The outer side of a humanoid's left thigh carries its drives; measure from the hip axis on the plate's inner face, x forward, y down. Inside sit a 58 × 7 mm bearing at the origin, a servo with a 46 mm output at (15.6, 110.9), which shifts 2 mm along y, is locked by M4 screws at ±8, ±39 from its axis and is pushed by an M8 cam at (8.6, 58.4), a web with M4 screws at (−3.5, 172) and (36.5, 172), and two 54 mm square knee servos, their corners chamfered 2 mm, at (0, 300) and (11.4, 241.1), square to their common line, with 46 mm outputs and M4 on 44 mm squares. Outside, a gear guard has M4 at (−29, ±29) and (96, ±15) and 4 mm dowels at (30, ±29), up that line from the knee, a belt cover has M3 at (46, ±18) and (150, ±26) towards the first servo, and a front sheet is screwed to the edge, at x = 50 above the knee servos and round under the knee; the belt pulls 1,460 N, each knee servo gives 44.7 N m, and two plates are needed yearly.

Everything that must stay aligned, from hip bearing to knee gears, sits on this one plate, so all its seats are cut in one clamping. It is 6061-T6, 6 mm thick, milled from plate of that thickness with its inside up, then turned over for the countersinks.

The bearing seat is 4.5 mm deep and leaves a lip 1.5 mm thick as a stop. The belt servo's opening is a slot, 48 wide and 50 long, and its lock screws have slots too, so the belt can be tightened along y.

Each knee servo sits in a nest 1 mm deep and 54.1 mm square. The nest's walls back up the countersunk screws against the motor's reaction. The nests' corners have a radius of 2 mm: at 3 mm they would foul the chamfered corners of the cases by 0.1 mm, and the servos wouldn't go in.

Beside the belt servo only strips of 11 and 10 mm remain, 59 mm apart. Both knee servos together load them with 89.4 / 0.059 = 1,520 N, or 24 MPa. M3 threads in the front and lower edges hold the sheet.

The part in CadQuery (millimetres):

```python
"""Left thigh outer plate."""

import math
import cadquery as cq

LINK = 300                      # thigh and shank
PLATE = 6
LEAD = 0.5                      # lead-in chamfer of seats and pilots
PRESS = 0.02
BEARING_PRESS = 0.01
DOWEL = (4, 14)
DOWEL_FREE = DOWEL[0] + PRESS
CLEAR = {3: 3.4, 4: 4.5, 5: 5.5}
CORNER = 5
B6809_OUTSIDE = 58
SERVO_WIDTH, SERVO_HORN, SERVO_SQUARE = 54, 46, 44
HORN_PLAY = 2                   # on the diameter of a plate's bore round the output
LEG_END, LEG_FRONT, LEG_BACK, LEG_SHOULDER = 35, 50, -17, 70
SEAT_DEPTH, SEAT_LIP = 4.5, 2.5
BELT_PITCH = 8
BELT_TEETH = 52
PULLEY_TEETH = 24
BELT_CENTRES = (BELT_TEETH - PULLEY_TEETH) * BELT_PITCH / 2
BELT_TILT, BELT_TAKE_UP = 8, 2
BRIDGE_SPAN = 78
BRIDGE_LEG = 11
BRIDGE_END = (BRIDGE_SPAN + BRIDGE_LEG) / 2
LOCK_SCREWS = (16, BRIDGE_SPAN)
CAM_D = 16
CAM_THREAD = 8
CAM_ASIDE = 6
COVER_SCREWS = [(x, way * y) for x, y in ((46, 18), (150, 26)) for way in (1, -1)]
GEAR_MODULE = 1.5
GEAR_TEETH = 40
GEAR_CENTRES = GEAR_MODULE * GEAR_TEETH
KNEE_TILT, KNEE_HALF, KNEE_END, KNEE_NOSE, THIGH_BOW = 11, 34.5, 34.5, 4, 150
NEST, NEST_PLAY = 1, 0.1        # the knee servos' cases sit in the outer plate
GUARD_SCREWS = [(x, way * y) for x, y in ((-29, 29), (96, 15)) for way in (1, -1)]
GUARD_DOWELS = [(GEAR_CENTRES / 2, way * 29) for way in (1, -1)]
WEB_AT = 172
WEB_MIDDLE, WEB_SCREWS = (LEG_FRONT + LEG_BACK) / 2, (-20, 20)
THIGH_FRONT_SCREWS = (98, 160)
KNEE_FRONT_SCREWS, KNEE_END_SCREW = (-42, 6), -6      # down the thigh from the knee; forward of it
EDGE_HOLE_DEPTH = 5.5


def sin(a):
    return math.sin(math.radians(a))


def cos(a):
    return math.cos(math.radians(a))


def grid(a, b, about=(0, 0)):
    return [(about[0] + i * a / 2, about[1] + j * b / 2) for i in (-1, 1) for j in (-1, 1)]


def turned(spots, angle, about=(0, 0)):
    return [(about[0] + x * cos(angle) - y * sin(angle), about[1] + x * sin(angle) + y * cos(angle)) for x, y in spots]


def tangent(radius, point, way):
    """Where a line from point touches the circle about the origin."""
    angle = math.degrees(math.atan2(point[1], point[0]) + way * math.acos(radius / math.hypot(*point)))
    return radius * cos(angle), radius * sin(angle)


def edge_hole(spot, angle):
    """A screw hole into the plate's edge, which faces along angle."""
    plane = cq.Plane(origin=(*spot, PLATE / 2), xDir=(0, 0, 1), normal=(cos(angle), sin(angle), 0))
    return cq.Workplane(plane).circle(3 / 2).extrude(-EDGE_HOLE_DEPTH)


KNEE = (0, LINK)
BELT_SERVO = (BELT_CENTRES * sin(BELT_TILT), BELT_CENTRES * cos(BELT_TILT))
CAM_AT = (BELT_SERVO[0] - CAM_ASIDE - BELT_TAKE_UP / 2, BELT_SERVO[1] - BRIDGE_END - CAM_D / 2)
BACK_KINK = (LEG_BACK, (LEG_BACK + LEG_END / cos(BELT_TILT)) * cos(BELT_TILT) / sin(BELT_TILT))
BOW_RUN = (LEG_FRONT - KNEE_HALF * cos(KNEE_TILT)) / sin(KNEE_TILT)
BOW = turned([(KNEE_HALF, -BOW_RUN)], KNEE_TILT, KNEE)[0]

shoulder = (LEG_FRONT, LEG_SHOULDER)
nose, heel = turned([(KNEE_HALF, KNEE_END), (-KNEE_HALF, KNEE_END)], KNEE_TILT, KNEE)
hollow = turned([(-KNEE_HALF, -(LEG_BACK + KNEE_HALF * cos(KNEE_TILT)) / sin(KNEE_TILT))], KNEE_TILT, KNEE)[0]
corners = [(shoulder, 40), (BOW, THIGH_BOW), (nose, KNEE_NOSE), (heel, CORNER), (hollow, 100), (BACK_KINK, 100)]

# The plate, its inside at z = 0
plate = (
    cq.Workplane("XY")
    .moveTo(*tangent(LEG_END, BACK_KINK, 1))
    .threePointArc((0, -LEG_END), tangent(LEG_END, shoulder, -1))
    .polyline([spot for spot, radius in corners], includeCurrent=True)
    .close()
    .extrude(PLATE)
)
for spot, radius in corners:
    plate = plate.edges(cq.selectors.NearestToPointSelector((*spot, PLATE / 2))).fillet(radius)

# Bearing seat with a lead-in, and the bore through its lip
seat, lip = (B6809_OUTSIDE - BEARING_PRESS) / 2, B6809_OUTSIDE / 2 - SEAT_LIP
plate = plate.cut(
    cq.Workplane("XZ")
    .polyline([(0, 0), (seat + LEAD, 0), (seat, LEAD), (seat, SEAT_DEPTH), (lip, SEAT_DEPTH), (lip, PLATE), (0, PLATE)])
    .close()
    .revolve(360, (0, 0), (0, 1))
)

# a cam screw pushes the belt servo along the slots to tighten the belt
horn = SERVO_HORN + HORN_PLAY
plate = (
    plate.copyWorkplane(cq.Workplane("XY", origin=(0, 0, PLATE)))
    .pushPoints([BELT_SERVO])
    .slot2D(BELT_TAKE_UP + horn, horn, 90)
    .cutBlind(-PLATE)
    .pushPoints(grid(*LOCK_SCREWS, BELT_SERVO))
    .slot2D(BELT_TAKE_UP + CLEAR[4], CLEAR[4], 90)
    .cutBlind(-PLATE)
    .pushPoints(turned(COVER_SCREWS, 90 - BELT_TILT))
    .hole(3)
    .pushPoints([CAM_AT])
    .hole(CAM_THREAD)
    .pushPoints([(WEB_MIDDLE + x, WEB_AT) for x in WEB_SCREWS])
    .hole(CLEAR[4])
)

# Screw holes in the edges
for y in THIGH_FRONT_SCREWS:
    plate = plate.cut(edge_hole((LEG_FRONT, y), 0))
for spot in turned([(KNEE_HALF, s) for s in KNEE_FRONT_SCREWS], KNEE_TILT, KNEE):
    plate = plate.cut(edge_hole(spot, KNEE_TILT))
plate = plate.cut(edge_hole(turned([(KNEE_END_SCREW, KNEE_END)], KNEE_TILT, KNEE)[0], KNEE_TILT + 90))

# The knee servos, in the knee's tilted frame
knee = cq.Plane(origin=(*KNEE, 0), xDir=(cos(KNEE_TILT), sin(KNEE_TILT), 0), normal=(0, 0, 1))
servos = [(0, 0), (0, -GEAR_CENTRES)]
nests = (
    cq.Workplane(knee)
    .pushPoints(servos)
    .rect(SERVO_WIDTH + NEST_PLAY, SERVO_WIDTH + NEST_PLAY)
    .extrude(NEST)
    .edges("|Z")
    .fillet(2)                  # clear of the cases' 2 mm chamfers
)
plate = (
    plate.cut(nests)
    .copyWorkplane(cq.Workplane(knee).workplane(offset=PLATE))
    .pushPoints(servos)
    .hole(horn)
    .pushPoints([spot for servo in servos for spot in grid(SERVO_SQUARE, SERVO_SQUARE, servo)])
    .cskHole(CLEAR[4], 2.24 * 4, 90)        # for ISO 10642 heads
    .pushPoints(turned(GUARD_SCREWS, -90))
    .hole(4)
    .pushPoints(turned(GUARD_DOWELS, -90))
    .hole(DOWEL_FREE)
)

result = plate
```
